A drone's body has a welded hexagonal frame. The floor closes it below and carries legs, electronics and battery. Heights count from the arms' plane, x and y from the body's axis.

- The frame's six inner faces stand 110 mm from the axis, with normals at 30°, 90° and so on, from 30 below the plane to 30 above, with 3 mm corners. Tubes of 60 mm diameter enter at the corners.
- The floor's underside lies 65.2 below the plane, on a thin plastic skin.
- Leg saddles: two M4 each, at (±66, ±58.5) and (±66, ±81.5). A landing pushes each of the four saddles up with 120 N; a stiffener 35 mm wide, on the floor over each pair, takes that to the floor's rim, which must pass it to the frame.
- M4 payload hangers at (±34, ±44).
- M3 spacers at radius 43 (100°, 220°, 340°), (±56, ±32) and (-88, ±19.5). The battery presses 30 N on each at (±56, ±32).
- M12 fittings at (±22, ±98) and (88, 26); 6.35 mm aerials at (88, -34) and (-88, 34).
- 200 a year; keep it light.

The floor sits 35 mm below the frame, so it has to reach up to it. A pan folded from one 0.8 mm sheet of 5052-H32 does that with no tool of its own, and this alloy takes a bend with an inside radius of one thickness.

Six flanges stand inside the frame and lap its inner faces by 13 mm, enough for glue and two blind rivets each. They narrow from 84 mm wide at the shoulder to 52 at the top, which keeps them clear of the round tubes in the corners. The corners stay open, so the flanges fold freely and nothing needs welding there.

Screw holes are 3.4 and 4.5 mm, so every screw bears on metal. The M12 fittings have 0.2 mm of room all round. A 60 mm hole in the middle and two windows of 40 x 24 mm take out weight where no screw sits.

The model, in build123d:

```python
"""Floor. It is built with its underside on z = 0, which lies 65.2 below the arms' plane; the heights in the constants count from that plane."""

import math
from build123d import *

ARMS = 6
M3_CLEAR, M4_CLEAR = 3.4, 4.5
BOND = 0.1  # glue line
CUT_PLAY = 0.4  # round a tab or a body that passes through a cut plate
HULL_WALL = 0.8
BELLY = (56, 66)  # width and height of the lower skin's ellipse
BELLY_Z = -BELLY[1]
FRAME_R = 135
FRAME_BOX = (50, 60)
FRAME_IN = FRAME_R - FRAME_BOX[0] / 2
RIVET_HOLE = 3.3
FLOOR_T, FLOOR_R, FLOOR_HOLE_D, FLOOR_WINDOW = 0.8, FRAME_IN - BOND, 60, (72, 40, 24)  # FLOOR_R: to the outside of a flange
FLOOR_Z = BELLY_Z + HULL_WALL
FLOOR_FLANGE = ((42, -32), (26, -14))  # half width and height at its shoulder and at its top, clear of the root tubes
FLOOR_RIVETS = [(s * 20, -21) for s in (1, -1)]  # along a side of the frame, and height
COLUMN_PITCH = (112, 64)
MAIN_PLUG_X = -88
MAIN_SCREW_Y = 19.5
FITTING_D = 12
SWITCH_AT, BUZZER_AT, LAMP_AT, VENT_AT, OUTLET_AT = (-22, -98), (22, -98), (22, 98), (-22, 98), (88, 26)
FITTINGS = (SWITCH_AT, BUZZER_AT, LAMP_AT, VENT_AT, OUTLET_AT)
AERIALS = ((88, -34), (-88, 34))
BOARD_HOLE_R = 43
BOARD_HOLE_ANGLE = 100
BOW_Y = 70
SADDLE_X = 66
SADDLE_PITCH = 23
DAMPER_PITCH = (68, 88)
UP = (Align.CENTER, Align.CENTER, Align.MIN)


def grid(dx, dy):
    return [(sx * dx / 2, sy * dy / 2) for sx, sy in ((1, 1), (-1, 1), (-1, -1), (1, -1))]


def polar(r, count, start=0):
    return [(r * math.cos(a), r * math.sin(a)) for a in (math.radians(start + 360 * k / count) for k in range(count))]


def upstand(outline, y, t):
    """A wall along x, bent up from a sheet on z = 0 at a radius of one thickness. Its outer face is at y, and its outline begins where the bend ends."""
    with BuildPart() as wall:
        with BuildSketch(Plane.XZ.offset(2 * t - y)):
            Rectangle(outline.edges().sort_by(Axis.Y)[0].length, t, align=UP[1:])
        revolve(axis=Axis((0, y - 2 * t, 2 * t), (1, 0, 0)), revolution_arc=90)
        extrude(Plane.XZ.offset(-y) * outline, t, dir=(0, -1, 0))
    return wall.part


COLUMNS = grid(*COLUMN_PITCH)
BEAM_HOLES = grid(2 * SADDLE_X, SADDLE_PITCH)
SADDLE_SCREWS = [(x, s * BOW_Y + y) for s in (1, -1) for x, y in BEAM_HOLES]
DAMPERS = grid(*DAMPER_PITCH)
BOARD_HOLES = polar(BOARD_HOLE_R, 3, BOARD_HOLE_ANGLE)
MAIN_SCREWS = [(MAIN_PLUG_X, s * MAIN_SCREW_Y) for s in (1, -1)]
BELLY_SCREWS = [*BOARD_HOLES, *COLUMNS, *MAIN_SCREWS]
FITTING_HOLES = {6.8: AERIALS, FITTING_D + CUT_PLAY: FITTINGS}
FLOOR_HOLES = {M3_CLEAR: BELLY_SCREWS, M4_CLEAR: SADDLE_SCREWS + DAMPERS, **FITTING_HOLES}


def floor_bed():
    """The flat of the pan, out to where its six bends begin."""
    corners = [Vector(s * FLOOR_FLANGE[0][0], FLOOR_R - 2 * FLOOR_T).rotate(Axis.Z, 360 / ARMS * k) for k in range(ARMS) for s in (1, -1)]
    with BuildSketch() as bed:
        Polygon(*corners, align=None)
        Circle(FLOOR_HOLE_D / 2, mode=Mode.SUBTRACT)
        with PolarLocations(FLOOR_WINDOW[0], 2):
            RectangleRounded(*FLOOR_WINDOW[1:], 8, mode=Mode.SUBTRACT)
        for d, places in FLOOR_HOLES.items():
            with Locations(*places):
                Circle(d / 2, mode=Mode.SUBTRACT)
    return bed.sketch


def floor_flange():
    edge = [(FLOOR_FLANGE[0][0], 2 * FLOOR_T), *[(x, z - FLOOR_Z) for x, z in FLOOR_FLANGE]]
    with BuildSketch() as flange:
        Polygon(*edge, *[(-x, y) for x, y in edge[::-1]], align=None)
        with Locations(*[(x, z - FLOOR_Z) for x, z in FLOOR_RIVETS]):
            Circle(RIVET_HOLE / 2, mode=Mode.SUBTRACT)
    return flange.sketch


with BuildPart() as floor:
    extrude(floor_bed(), FLOOR_T, dir=(0, 0, 1))
    with PolarLocations(0, ARMS):
        add(upstand(floor_flange(), FLOOR_R, FLOOR_T))

result = floor.part
```
